The piston of a sausage stuffer is driven by a vertical toothed bar. A cap on the bar's upper end stops the downward stroke, and the user takes hold of it to lift the bar out for washing.

Heights from the bar's top face:
- Bar: 21.8 mm diameter, with an M10 thread 20 mm deep in its end.
- At the end of the stroke the cap lands on an acetal guide bush, 22 mm bore and 30 mm outside. The bush's top face is then level with the bar's.
- A sheet cover lies 1.0 to 2.2 mm above that face, with a 28 mm hole that the cap must enter.
- Worst load: 4.5 kN, when the crank is forced against the stop.
- The cap stays on the bar in service. It is seen, handled and washed.
- Quantity: 3,000 a year.

The acetal sets the foot. A plain 24 mm cap would bear on a ring from 22 to 24 mm and press it with 62 MPa, about what acetal can take. A foot 27 mm across brings that down to 4,500/192 = 23 MPa and still passes the 28 mm hole with 0.5 mm all round. It is 2 mm thick.

The stop load pulls on the stud. Its weakest section is the 7.7 mm thread relief: 4,500/46.6 = 97 MPa, well within 303 stainless. The stud is 15 mm long, so it does not reach the end of the 20 mm thread. It is set with food-grade threadlocker, since the thread alone could work loose as the user handles the cap.

The cap is turned from 303 bar in one piece and polished. Above the foot it is 24 mm across up to 14 mm, then tapers from 21 to 17.5 mm at a height of 34 mm. That height gives the fingers a hold. The top edge is rounded to 3 mm.

CAD program (OpenSCAD, mm):

```openscad
// Rack cap.

$fn = 96;

RACK_THREAD = 10;
STUD_RELIEF = [7.7, 3.15];
CAP_D = 24;
CAP_STEP = 14;
CAP_H = 34;
CAP_TAPER = [21, 17.5];
CAP_R = 3;
CAP_CHAMFER = 1;
CAP_STUD = 15;
CAP_FOOT = [27, 2];

eps = 0.01;

// A solid of revolution about z from [radius, height] corners.
module turned(points) {
    rotate_extrude() polygon(points);
}

// An M10 stud from z = 0 down, with its relief.
module stud(length) {
    r = RACK_THREAD / 2;
    neck = STUD_RELIEF[0];
    relief = STUD_RELIEF[1];
    turned([
        [0, eps], [0, -length], [r - 1.2, -length], [r, 1.2 - length],
        [r, -relief], [neck / 2, -relief], [neck / 2, eps]
    ]);
}

// The tapered top, its upper edge rounded by CAP_R.
module taper() {
    r1 = CAP_TAPER[0] / 2;
    r2 = CAP_TAPER[1] / 2;
    slope = (r1 - r2) / (CAP_H - CAP_STEP);
    lean = atan(slope);
    arc_x = r2 + CAP_R * slope - CAP_R / cos(lean);
    arc_z = CAP_H - CAP_R;
    steps = 24;
    turned(concat(
        [[0, CAP_STEP - eps], [r1, CAP_STEP - eps], [r1, CAP_STEP]],
        [for (i = [0 : steps])
            let (a = lean + (90 - lean) * i / steps)
            [arc_x + CAP_R * cos(a), arc_z + CAP_R * sin(a)]],
        [[0, CAP_H]]
    ));
}

module cap() {
    union() {
        cylinder(d = CAP_D, h = CAP_STEP - CAP_CHAMFER);
        translate([0, 0, CAP_STEP - CAP_CHAMFER - eps])
            turned([
                [0, 0], [CAP_D / 2, 0], [CAP_D / 2, eps],
                [CAP_D / 2 - CAP_CHAMFER, CAP_CHAMFER + eps], [0, CAP_CHAMFER + eps]
            ]);
        taper();
        cylinder(d = CAP_FOOT[0], h = CAP_FOOT[1]);
        stud(CAP_STUD);
    }
}

cap();
```
